This is the end of a servo motor that bolts to the machine and carries the front bearing. We need 100,000 a year. Stations run rearward from the mounting face, x and y from the shaft axis.

- **Machine:** 60 mm square flange, pilot 50 h7 standing 3 forward, four M5 on a 70 circle at 45°, tightened from behind.
- **Shaft:** 15 mm; lip seal 25 x 4 from -2.
- **Bearing:** 35 x 11 from 3.5, sliding; spring washers 34 across need 1.8 ahead of it.
- **Frame:** face at 17, bore 56, sealed by a 1 mm O-ring; its section is a 60 square with corners cut back to 39 mm flats.
- **Winding:** 51.4 across, starting at 15.1; iron from 20.3.
- **Screws:** M3 at (-26.7, 16.2) and its quarter turns, tips at 11.7; 3 mm dowel at (26.7, 16.2).

The bearing brings 330 N sideways, the washers about 100 N.

The bracket joins a flange, a bearing hub and a ring-shaped room for the winding, and only a few faces need to be exact. At 100,000 a year, die-cast A380 gives the rest without cutting, apart from the drilled and tapped holes. The pilot, spigot and bores have at least 0.3 mm of stock and are turned.

- The flange is 7 mm thick. Behind it the corners are cut back to the frame's section, and shallow spot faces of 9.6 mm seat the M5 heads.
- The bearing seat is held to 35.000 to 35.016, so that the outer ring can slide under the washers. The hub round it ends at 14.5, which is 0.6 short of the winding, and its wall is about 2.8 mm.
- A 55.97 mm spigot, 3 mm long, centres the frame. Its groove leaves a 0.75 mm gland, so the O-ring is squeezed by a quarter.
- Four pockets, 2 mm deep, core out the pilot where the hub's wall meets it.
- The M3 threads are 6.5 mm deep, and the screws engage 5.3.

CAD program (build123d, mm):

```python
"""Front bracket."""

import math
from build123d import *

SIDE = 60
CORNER_R = 4
FLAT = 39  # what the corner reliefs leave of each side
RELIEF_R = 5
FLANGE_T = 7
FRAME_Z = 17
LEAD_IN = 0.4
PILOT_D, PILOT_H = 49.99, 3
BOLT_CIRCLE, BOLT_HOLE_D = 70, 5.8
SPOT_D, SPOT_DEPTH = 9.6, 0.3  # takes an ISO 4762 head wherever its bolt floats
PILOT_POCKET_R, PILOT_POCKET_W, PILOT_POCKET_ARC, PILOT_POCKET_DEPTH = 18.5, 6, 50, 2
TAP_DRILL = {1.6: 1.25, 2: 1.6, 3: 2.5, 4: 3.3}
DRILL_POINT = 140
SCREW_EDGE = 3.3  # leaves the frame as much wall toward its bore as toward the outside
SCREW_FAR, SCREW_NEAR = SIDE / 2 - SCREW_EDGE, FLAT / 2 - SCREW_EDGE
TAP_DEPTH, DRILL_DEPTH = 6.5, 8
DOWEL_SEAT_D = 2.98
DOWEL_SEAT_L = 4.5
DOWEL_DRILL = 2.8
STOCK = 0.5
CAST_DRAFT, CORE_DRAFT, CAST_R = 0.8, 2.5, 0.8
SPIGOT_D, SPIGOT_BORE, SPIGOT_L = 55.97, 52, 3
SPIGOT_END_Z = FRAME_Z + SPIGOT_L
O_RING_D = 54.5
GROOVE_W = 1.4
GROOVE_AT = 0.6
ROOM_R = SPIGOT_BORE / 2 - STOCK
FRONT_HUB_R, FRONT_FLOOR_Z = 20.3, 2.5
FRONT_BEARING, FRONT_BEARING_Z = (15, 35, 11, 21.4), 3.5
FRONT_HUB_Z = FRONT_BEARING_Z + FRONT_BEARING[2]
FRONT_SEAT_D = FRONT_BEARING[1] + 0.01
WAVE_GAP = 1.8
WAVE_Z = FRONT_BEARING_Z - WAVE_GAP
SEAL_D = 25
SEAL_W = 4
SEAL_Z = -2
SEAL_LIP_BORE = 20
DRAFT = 1
DOWN = (Align.CENTER, Align.CENTER, Align.MAX)


def polar(radius, angle):
    return radius * math.cos(math.radians(angle)), radius * math.sin(math.radians(angle))


def lean(height, angle):
    return height * math.tan(math.radians(angle))


def quarter_turns(x, y):
    return [(x, y), (-y, x), (-x, -y), (y, -x)]


def grown(size, by):
    """A rounded rectangle's sizes, wider all round."""
    return size[0] + 2 * by, size[1] + 2 * by, max(size[2] + by, 0.4)


TIE_SPOTS = quarter_turns(-SCREW_FAR, SCREW_NEAR)
DOWEL_SPOT = (SCREW_FAR, SCREW_NEAR)
BOLT_SPOTS = quarter_turns(*polar(BOLT_CIRCLE / 2, 45))


def turned(points):
    """A solid of revolution about Z through (radius, z) or (radius, z, corner radius)."""
    with BuildPart() as part:
        with BuildSketch(Plane.XZ) as section:
            with BuildLine():
                Polyline(*[p[:2] for p in points], close=True)
            make_face()
            for r, z, blend in (p for p in points if len(p) == 3):
                fillet(section.vertices().sort_by_distance((r, z, 0))[0], blend)
        revolve(axis=Axis.Z)
    return part.part


def ring(outside, bore, height):
    with BuildPart() as part:
        with BuildSketch():
            Circle(outside / 2)
            Circle(bore / 2, mode=Mode.SUBTRACT)
        extrude(amount=height)
    return part.part


def drafted_block(size, start, height, draft=DRAFT):
    """A rounded block that narrows away from start; a negative draft widens it."""
    with BuildPart() as part:
        for z, by in ((start, 0), (start + height, -lean(abs(height), draft))):
            with BuildSketch(Plane.XY.offset(z)):
                RectangleRounded(*grown(size, by))
        loft(ruled=True)
    return part.part


def drilled_hole(d, depth):
    """A blind hole that runs down from the origin, with its drill's point."""
    return turned([(0, 0), (d / 2, 0), (d / 2, -depth), (0, -depth - lean(d / 2, 90 - DRILL_POINT / 2))])


def tapped_hole(size, thread, drilled):
    with BuildPart() as part:
        add(drilled_hole(TAP_DRILL[size], drilled))
        Cylinder(size / 2, thread, align=DOWN)
    return part.part


def dowel_hole():
    with BuildPart() as part:
        add(drilled_hole(DOWEL_DRILL, DOWEL_SEAT_L + 1))
        Cylinder(DOWEL_SEAT_D / 2, DOWEL_SEAT_L, align=DOWN)
    return part.part


def spigot_profile(face, way):
    r, tip = SPIGOT_D / 2, face + way * SPIGOT_L
    return [(r - LEAD_IN, tip), (r, tip - way * LEAD_IN), (r, face)]


def spigot_cut(face, way):
    """What the lathe takes off a bracket's joint face, leaving the spigot and its O-ring groove."""
    tip = face + way * SPIGOT_L
    with BuildPart() as part:
        add(turned([(0, tip), *spigot_profile(face, way), (SIDE, face), (SIDE, tip + way), (0, tip + way)]))
        with Locations(Pos(Z=face + way * (GROOVE_AT + GROOVE_W / 2) - GROOVE_W / 2)):
            add(ring(SIDE, O_RING_D, GROOVE_W))
    return part.part


def spigot_stock(face, way):
    r = SPIGOT_D / 2 + STOCK
    tip = face + way * (SPIGOT_L + STOCK)
    return turned([(0, face), (r + lean(SPIGOT_L, CORE_DRAFT), face), (r, tip), (0, tip)])


FRONT_BORE = [  # as turned, from the spigot inward
    (SPIGOT_BORE / 2, SPIGOT_END_Z), (SPIGOT_BORE / 2, FRONT_HUB_Z), (FRONT_SEAT_D / 2 + LEAD_IN, FRONT_HUB_Z),
    (FRONT_SEAT_D / 2, FRONT_HUB_Z - LEAD_IN), (FRONT_SEAT_D / 2, WAVE_Z), (SEAL_D / 2 + LEAD_IN, WAVE_Z),
    (SEAL_D / 2, WAVE_Z - 2 * LEAD_IN), (SEAL_D / 2, SEAL_Z), (SEAL_LIP_BORE / 2, SEAL_Z), (SEAL_LIP_BORE / 2, -PILOT_H)]
PILOT_PROFILE = [(PILOT_D / 2 - LEAD_IN, -PILOT_H), (PILOT_D / 2, LEAD_IN - PILOT_H), (PILOT_D / 2, 0)]


def front_casting():
    """The front bracket as it leaves the die, which parts at the mounting face."""
    nose, top, hub = -PILOT_H - STOCK, SPIGOT_END_Z + STOCK, FRONT_HUB_Z + STOCK
    pilot, seat, seal, lip = PILOT_D / 2 + STOCK, FRONT_SEAT_D / 2 - 0.3, SEAL_D / 2 - STOCK, SEAL_LIP_BORE / 2 - STOCK
    with BuildPart() as part:
        add(drafted_block((SIDE, SIDE, CORNER_R), -STOCK, FRAME_Z + 2 * STOCK, CAST_DRAFT))
        # Corner reliefs behind the flange
        with BuildPart(mode=Mode.PRIVATE) as relief:
            add(drafted_block((SIDE / 2, SIDE / 2, RELIEF_R), FLANGE_T, FRAME_Z, -DRAFT))
            fillet(relief.edges().group_by(Axis.Z)[0], CAST_R)
        with GridLocations(FLAT + SIDE / 2, FLAT + SIDE / 2, 2, 2):
            add(relief.part, mode=Mode.SUBTRACT)
        add(turned([(0, 0), (pilot + lean(PILOT_H, CORE_DRAFT), 0), (pilot, nose), (0, nose)]))
        add(spigot_stock(FRAME_Z, 1))
        # Four pockets core the pilot out
        with BuildPart(mode=Mode.PRIVATE) as pocket:
            with BuildSketch(Plane.XY.offset(nose)):
                with BuildLine(mode=Mode.PRIVATE):
                    middle = CenterArc((0, 0), PILOT_POCKET_R, -PILOT_POCKET_ARC / 2, PILOT_POCKET_ARC)
                SlotArc(middle, PILOT_POCKET_W)
            extrude(amount=STOCK + PILOT_POCKET_DEPTH, taper=3 * CORE_DRAFT)
            fillet(pocket.edges().group_by(Axis.Z)[-1], CAST_R)
        with PolarLocations(0, 4):
            add(pocket.part, mode=Mode.SUBTRACT)
        # Room for the end turns, and the cored bearing hub
        add(turned([
            (0, top), (ROOM_R, top), (ROOM_R - lean(top - FRONT_FLOOR_Z, CORE_DRAFT), FRONT_FLOOR_Z, 1.5),
            (FRONT_HUB_R + lean(hub - FRONT_FLOOR_Z, CORE_DRAFT), FRONT_FLOOR_Z, 1.5), (FRONT_HUB_R, hub), (seat, hub),
            (seat - lean(FRONT_HUB_Z - WAVE_Z, CORE_DRAFT), WAVE_Z + STOCK, CAST_R), (seal, WAVE_Z + STOCK),
            (seal - lean(SEAL_W, 2 * CORE_DRAFT), SEAL_Z + STOCK, CAST_R), (lip, SEAL_Z + STOCK), (lip - 0.3, nose),
            (0, nose)]), mode=Mode.SUBTRACT)
    return part.part


with BuildPart() as part:
    add(front_casting())
    add(turned([(0, -PILOT_H), *PILOT_PROFILE, (SIDE, 0), (SIDE, -2 * PILOT_H), (0, -2 * PILOT_H)]), mode=Mode.SUBTRACT)
    add(spigot_cut(FRAME_Z, 1), mode=Mode.SUBTRACT)
    add(turned([(0, SPIGOT_END_Z), *FRONT_BORE, (0, -PILOT_H)]), mode=Mode.SUBTRACT)
    with Locations(Pos(Z=FLANGE_T)), Locations(*BOLT_SPOTS):
        CounterBoreHole(BOLT_HOLE_D / 2, SPOT_D / 2, SPOT_DEPTH)
    with Locations(Pos(Z=FRAME_Z)), Locations(*TIE_SPOTS):
        add(tapped_hole(3, TAP_DEPTH, DRILL_DEPTH), mode=Mode.SUBTRACT)
    with Locations(Pos(*DOWEL_SPOT, FRAME_Z)):
        add(dowel_hole(), mode=Mode.SUBTRACT)

result = part.part
```
